Close the rear of a bench refrigerated bath's cabinet, let out the air that its fan blows over the compressor, and keep fingers off live parts (IP20), in rooms up to 40 °C; 3,000 a year. With heights from the bench and x from the centreline (right positive, seen from the front), M4 screws join it to the base rim inside it at x ±70, height 28; to the side panels' flanges outside it at x ±106, heights 70 and 364; to the deck's rim outside it at x ±70, height 423.5; and to the drain's cover plate at x ±18, height 205. Deck and drain are in place first: the rim hangs from 430.8 down to 419.3, the drain's 17 mm hexagon sticks out at x 0, height 200, and a snap-in power inlet needs 27.5 x 31.5 mm at x 76, height 205.

The panel has to go in behind a rim and over a drain that are already there, so it is a flat sheet without flanges: 1.2 mm DC01 steel, 226 x 413.5 mm. Its top edge stands 429.5 - 419.3 = 10.2 mm up behind the rim. The drain's slot is therefore upright, 20 x 35 mm: the panel goes on low, over the hexagon, and then rises.

Air leaves through 75 slots of 30 x 5 mm, about 75 x 145 = 10,900 mm² in all. A slot 5 mm wide stops a 12 mm finger. As the slots are all alike, a turret punch makes each with one hit.

Side, deck and drain screws come from outside, where nobody can hold a nut behind the closed panel. Those holes are 5.4 mm, for clinch nuts; the two at the base are 4.8 mm clearance holes. The panel is powder coated, with the screw seats masked so that it is earthed.

CAD program (FreeCAD, mm):

```python
"""Rear panel."""

import FreeCAD as App
import Part
from FreeCAD import Vector

FRAME_T = 1.2  # sheet gauge
EDGE_BREAK = 0.25  # on the cut edges of sheets that are too large to tumble
M4_CLEAR = 4.8
M4_CLINCH = 5.4
FOOT_H = 16
FRAME_W = 226
REAR_TOP = 429.5
VENT, VENT_PITCH, VENT_COUNT, VENT_Z = (30, 5), (35, 9), (5, 15), 112
CABLE_X = 76
CABLE_Z = 205
FUSED_HOLE = (27.5, 31.5)
DRAIN_Z = 200
DRAIN_SLOT = (35, 20)
DRAIN_SLOT_Z = DRAIN_Z + 5
DECK_Z = 432
AFT = Vector(0, 1, 0)
SIDES = (-1, 1)

# x and z of the screws
FRAME_SCREWS = [(s * 70, FOOT_H + 12) for s in SIDES]
SIDE_SCREWS = [(s * 106, z) for s in SIDES for z in (70, 364)]
RIM_SCREWS = [(s * 70, DECK_Z - 8.5) for s in SIDES]
DRAIN_SCREWS = [(s * 18, DRAIN_SLOT_Z) for s in SIDES]


def slot(length, width):
    """A cutter for a slot along x, centred on the origin, through the sheet."""
    a, r, y = (length - width) / 2, width / 2, 1
    wire = Part.Wire([
        Part.LineSegment(Vector(-a, y, -r), Vector(a, y, -r)).toShape(),
        Part.Arc(Vector(a, y, -r), Vector(a + r, y, 0), Vector(a, y, r)).toShape(),
        Part.LineSegment(Vector(a, y, r), Vector(-a, y, r)).toShape(),
        Part.Arc(Vector(-a, y, r), Vector(-a - r, y, 0), Vector(-a, y, -r)).toShape(),
    ])
    return Part.Face(wire).extrude(Vector(0, -FRAME_T - 2, 0))


def pierce(piece, seats, d):
    """Holes under the seats, in the piece."""
    return piece.cut([Part.makeCylinder(d / 2, 12, Vector(x, -6, z), AFT) for x, z in seats])


def broken(sheet, t, size):
    """The sheet with its cut edges broken, but for round holes."""
    edges = [e for e in sheet.Edges if e.BoundBox.YLength < t / 2 and not e.isClosed()]
    return sheet.makeChamfer(size, edges)


rear = Part.makeBox(FRAME_W, FRAME_T, REAR_TOP - FOOT_H, Vector(-FRAME_W / 2, -FRAME_T, FOOT_H))

vent = slot(*VENT)
openings = [
    vent.translated(Vector(
        (i - (VENT_COUNT[0] - 1) / 2) * VENT_PITCH[0],
        0,
        VENT_Z + (j - (VENT_COUNT[1] - 1) / 2) * VENT_PITCH[1],
    ))
    for i in range(VENT_COUNT[0])
    for j in range(VENT_COUNT[1])
]
# the panel rises past the drain, in behind the deck's rim
drain = slot(*DRAIN_SLOT).rotated(Vector(0, 0, 0), AFT, 90)
openings.append(drain.translated(Vector(0, 0, DRAIN_SLOT_Z)))
openings.append(Part.makeBox(
    FUSED_HOLE[0], FRAME_T + 2, FUSED_HOLE[1],
    Vector(CABLE_X - FUSED_HOLE[0] / 2, -FRAME_T - 1, CABLE_Z - FUSED_HOLE[1] / 2),
))
rear = rear.cut(openings)

rear = pierce(rear, FRAME_SCREWS, M4_CLEAR)
rear = pierce(rear, SIDE_SCREWS + RIM_SCREWS + DRAIN_SCREWS, M4_CLINCH)

result = broken(rear, FRAME_T, EDGE_BREAK)
Part.show(result)
```
